Two of these uprights cage the battery behind a small robot's controller board and carry its rear half. With y measured back from the front axle and z up from the floor, the 1.6 mm board has its back at y = -5 and spans z = 9 to 89. The cell fills y = -0.8 to 6.2 and z = 39 to 69, a motor's end y = -5 to 5 and z = 15.5 to 27.5, and a 2.5 mm tab lies on the board at z = 77.5 to 84. A radio module on the board's back stands 3.1 mm tall at z = 58.5 to 76.5. In front of the board a cable's plug reaches down to z = 8.3, with its back at y = -8.9. A 2.5 mm cross plate slides in at z = 51, slotted 2.7 mm wide as far as y = 11; a 5 mm stack of plates starts at y = 11, z = 32.5. Under a child's hand each upright passes 3.7 N, acting upward at y = 0, into that stack. Three 1.1 mm wires run past behind, near z = 14. Children fit it by hand, indoors; 40,000 a year.

Everything this part touches lies in one plane, so it can be a flat profile. I mould it in ABS, 2.5 mm thick to enter the 2.7 mm slots, parted at mid-thickness with no side cores.

Hooks at top and bottom reach 0.7 mm over the board's face, with 30 degree lead-ins, so it snaps on without tools. The lower hook's tip stays 0.3 mm behind the plug. Feet rest on the board's back. Between them the inner edge steps back to clear motor, radio module and tab, and ledges leave the cell 0.3 mm above and below.

The plate stack enters a fork 11 mm deep. A hump on the lower prong, 0.07 mm into the stack, takes out the rattle. Elsewhere that prong stands 0.1 mm clear, so the load tips the upright about the hump, at y = 17.5. It has a lever of 17.5 mm against 4.5 mm to the upper prong's tip, which sees 3.7 x 17.5 / 4.5 = 14.4 N. At the 8 mm deep root that is 14.4 x 9.5 = 137 N mm, about 5.1 MPa, far below the 40 MPa or so at which ABS yields. Near the floor a clip with a 1 mm mouth keeps the 1.1 mm wires in.

CAD program (CadQuery, mm):

```python
"""Rib. Drawn in the robot's y and z."""

import cadquery as cq

MOTOR_H = 10
BOARD_H = 80
BOARD_T = 1.6
BOARD_Z = 9  # lower edge above the floor
BOARD_BACK = -MOTOR_H / 2
BOARD_FACE = BOARD_BACK - BOARD_T
PLATE = 2.5
PLATE_EDGE = 0.35
PLAY, CATCH_PLAY = 0.1, 0.2  # on each side of a lap; under a hook, for a board at its thickest
BARB, HOOK_Y, HOOK_W = 0.7, -8.6, 2.5  # catch depth, tip and width of the hooks round the board
CAGE_Y, LAP_Y, SPINE_Y, SHIN_Y = 6.2, 11, 12.5, 10.5  # inner edge of ribs and cross plates, floor of their laps, back of the ribs above and below the fork
RIB_NECK_Y = 2
RIB_BRIDGE_Y = -1.5
RIB_FOOT = 3.5
RIB_POST, RIB_STEP = (29.5, 35), (70, 77)  # heights of the middle foot, and of the step above the cell
FORK_Y, FORK_PRONG, FORK_ROOT = 22, 3, 8  # the fork that takes the plate stack: its tip, and its prongs' depth at tip and root
JAW_Y, JAW_TIP, JAW_BITE = 17.5, 20.5, 0.07  # a hump on the lower prong springs the plates against the upper one
CLIP_Z, CLIP_H, CLIP_SLOT, CLIP_MOUTH, CLIP_T = 12, 4.2, 1.4, 1, 1.6  # a clip on each rib holds the three wires
CROSS_Z = (32.5, 51)  # undersides of the plate stack and of the cross plate
DECK_Z = CROSS_Z[0] + 2 * PLATE  # top of the plate stack
CELL_W = 30
CELL_T = 7
CELL_Z = 54
CELL_PLAY = 0.3  # from the cell to the ledges above and below it
CELL_Y = CAGE_Y - CELL_T


def outline(corners):
    """A closed outline through corners (x, y, radius)."""
    wire = cq.Wire.makePolygon([cq.Vector(x, y, 0) for x, y, _ in corners], close=True)
    for x, y, radius in corners:
        if radius:
            corner = cq.Vector(x, y, 0)
            vertex = min(wire.Vertices(), key=lambda v: (v.Center() - corner).Length)
            wire = wire.fillet2D(radius, [vertex])
    return wire


def hook(edge, out):
    """Corners (y, across, radius) of a hook round the board's edge, from its back to its throat; its lead-in is 30 degrees."""
    throat, catch = edge + out * PLAY, BOARD_FACE - CATCH_PLAY
    return [(HOOK_Y, edge + out * HOOK_W, 1.2), (HOOK_Y, edge, 0.5), (HOOK_Y + 1.2, edge - out * BARB, 0.4), (catch, edge - out * BARB, 0), (catch, throat, 0)]


low, high = BOARD_Z, BOARD_Z + BOARD_H
fork_low, fork_floor, hump = CROSS_Z[0] - PLAY, LAP_Y - PLAY, CROSS_Z[0] + JAW_BITE
lap_low, lap_high = CROSS_Z[1] - PLAY, CROSS_Z[1] + PLATE + PLAY
cell_low, cell_high = (CELL_Z + s * (CELL_W / 2 + CELL_PLAY) for s in (-1, 1))
slot, mouth, finger, lip = SHIN_Y + CLIP_SLOT, SHIN_Y + CLIP_MOUTH, SHIN_Y + CLIP_SLOT + CLIP_T, CLIP_Z + CLIP_H
clip = [(finger, low - HOOK_W, 5), (finger, lip + 1.6, 0.5), (slot + 0.3, lip + 1.6, 0), (mouth, lip + 0.4, 0), (slot, lip, 0), (slot, CLIP_Z, 0.6), (SHIN_Y, CLIP_Z, 0.6)]
fork = [(SHIN_Y, fork_low - FORK_ROOT, 3), (JAW_TIP, fork_low - FORK_PRONG, 1.2), (JAW_TIP, fork_low - 0.4, 0.6), (JAW_Y + 0.5, hump, 0), (JAW_Y - 0.5, hump, 0), (JAW_Y - 2, fork_low, 0),
        (fork_floor, fork_low, 0.6), (fork_floor, DECK_Z, 0.6), (FORK_Y, DECK_Z, 0.8), (FORK_Y, DECK_Z + FORK_PRONG, 1.2), (SPINE_Y, DECK_Z + FORK_ROOT, 3)]
back = [(SPINE_Y, lap_low, 0.6), (LAP_Y, lap_low, 0.4), (LAP_Y, lap_high, 0.4), (SPINE_Y, lap_high, 0.6),
        (SPINE_Y, RIB_STEP[0] + 2.5, 4), (RIB_NECK_Y, RIB_STEP[1], 3), (RIB_NECK_Y, high + HOOK_W, 2.5)]
inner = [(BOARD_BACK, high + PLAY, 0), (BOARD_BACK, high - RIB_FOOT, 0.6), (RIB_BRIDGE_Y, high - RIB_FOOT - 1, 1), (RIB_BRIDGE_Y, cell_high, 1.5), (CAGE_Y, cell_high, 2),
         (CAGE_Y, cell_low, 2), (CELL_Y, cell_low, 1.5), (BOARD_BACK, RIB_POST[1], 0.8), (BOARD_BACK, RIB_POST[0], 0.8), (CAGE_Y, RIB_POST[0] - 1, 1.5),
         (CAGE_Y, low + RIB_FOOT + 2, 1.5), (BOARD_BACK, low + RIB_FOOT, 0.8), (BOARD_BACK, low - PLAY, 0)]
rib = (
    cq.Workplane("XY")
    .add(outline(clip + fork + back + hook(high, 1) + inner + hook(low, -1)[::-1]))
    .toPending()
    .extrude(PLATE)
    .faces("<Z or >Z")
    .edges()
    .fillet(PLATE_EDGE)
)

result = rib
```
